- Pivot barrel of a swinging belt tensioner, welded into an arm of 3 mm steel plate.
- It turns on a fixed steel spacer, 12 mm in diameter and 25 mm long, clamped between a side plate and a washer.
- Two plastic bushes run on the spacer, one pressed into each end of the barrel. Each is 14 mm outside, with a flange 20 mm across and 1 mm thick.
- Measured from the side plate, the arm lies at 1.6 to 4.6 mm, the spring pulls at 14.6 mm and the belt presses at 16.8 mm.
- Up to 0.5 kN across the pivot. It swings 10 degrees either way, slowly.
- One per machine, 20,000 a year.

The length follows from the stack: 25 mm of spacer, less two 1 mm flanges and 0.2 mm of end play, leaves 22.8 mm. This also puts the spring's and the belt's pull between the middles of the two bushes, so neither force tips the arm. A hub only as thick as the plate would let it tilt.

The outside is 20 mm, the same as the bushes' flanges, which leaves a 3 mm wall round the 14 mm bore.

It is S235 bar, parted off on a lathe to 22.8 mm, +0/-0.1 mm, because a saw's error could use up the 0.2 mm of end play and the arm would jam. It is welded into the arm while still solid. Only then is it drilled and reamed, because welding would pull a finished bore out of round and the bushes would grip the spacer. The bore is masked when the arm is zinc plated.

The model, in FreeCAD:

```python
"""Idler hub. Its near end is on z = 0, 1.1 mm out from the side plate with the end play shared equally."""

import FreeCAD as App
import Part
from FreeCAD import Vector

PIVOT_BUSH = (12, 14, 9, 20)
IDLER_HUB = (20, 22.8)


def bush(bore, d, length):
    return Part.makeCylinder(d / 2, length).cut(Part.makeCylinder(bore / 2, length))


result = bush(PIVOT_BUSH[1], *IDLER_HUB)
Part.show(result)
```
